Inside each of a robot's two camera pods, which mirror each other, this part holds a camera of up to 330 g on a bracket at the pod's inner side. With the pod's centre as datum, the bracket's flat underside is centred 37 mm toward the robot and has M3 threads 8 mm before and behind the centre; the camera stands level with that face, its M3 threads on a 32 × 36 mm pattern centred 42 mm forward. One pod also has a 16 g lamp hung below, with holes 12 mm either side, 81.5 mm forward. The pod is 86 mm wide inside and its front seal starts 89 mm forward; it tilts ±95°, indoors, and 200 are needed a year.

Bracket face and camera base lie in one plane, so a flat plate does the job with no bend. I laser-cut it from 3 mm 5052 and drill it in a jig.

The camera's centre is 56 mm from the bracket's. A slanting web about 50 mm wide joins them, and the corners outside it are cut away. With 3.4 N the plate sags 3.4 × 56³ / (3 × 70,000 × 112) = 0.03 mm, too little to disturb the view.

Bracket and camera holes are plain 3.4 mm, since both neighbours have threads. The lamp's two holes are tapped M3 in the plate itself, so it screws on from below without nuts.

Nothing is countersunk or bent, so the plate can be turned over. One part therefore fits both mirrored pods, and the lamp's threads stay empty in one of them.

The part in CadQuery (millimetres):

```python
"""Camera tray: x = y = 0 is the pod's centre seen from above, but z = 0 is the middle of the plate's thickness.

The robot is toward -X and forward is +Y; bracket and camera lie on the upper face, as in the pod with the lamp.
"""

import cadquery as cq

BOTH = (-1, 1)
POD_X = 134
POD_HALF = 48
POD_WALL = 2.5
FRAME_WALL = 2.5
SHELL_INNER_X = POD_HALF - FRAME_WALL - POD_WALL
BRACKET = (12, 44, 36)
TRAY_SCREW = 8
TRAY_T = 3
CAMERA_Y = 42
CAMERA_SCREWS = (32, 36)
LIGHT_Y = 81.5
LIGHT_SCREW = 12
CLEARANCE = {2: 2.4, 3: 3.4, 4: 4.5, 5: 5.5}


def rounded_plate(points, thickness):
    """A plate centred on z = 0 with an outline through (x, y, corner radius)."""
    plate = cq.Workplane("XY").polyline([(x, y) for x, y, _ in points]).close().extrude(thickness / 2, both=True)
    for x, y, r in points:
        plate = plate.edges("|Z").edges(cq.selectors.NearestToPointSelector((x, y, 0))).fillet(r)
    return plate


BRACKET_X = POD_X - SHELL_INNER_X + BRACKET[0] / 2

tray = rounded_plate([(-42, -15, 3), (-28, -15, 3), (22, 18, 4), (22, LIGHT_Y + 5, 4), (-22, LIGHT_Y + 5, 4), (-42, 30, 6)], TRAY_T)

# bracket
tray = (
    tray.faces(">Z").workplane(origin=(0, 0, 0))
    .pushPoints([(BRACKET_X - POD_X, s * TRAY_SCREW) for s in BOTH])
    .hole(CLEARANCE[3])
)

# camera
tray = (
    tray.faces(">Z").workplane(origin=(0, CAMERA_Y, 0))
    .rarray(*CAMERA_SCREWS, 2, 2)
    .hole(CLEARANCE[3])
)

# light, tapped M3
tray = (
    tray.faces(">Z").workplane(origin=(0, LIGHT_Y, 0))
    .pushPoints([(s * LIGHT_SCREW, 0) for s in BOTH])
    .hole(3)
)

result = tray
```
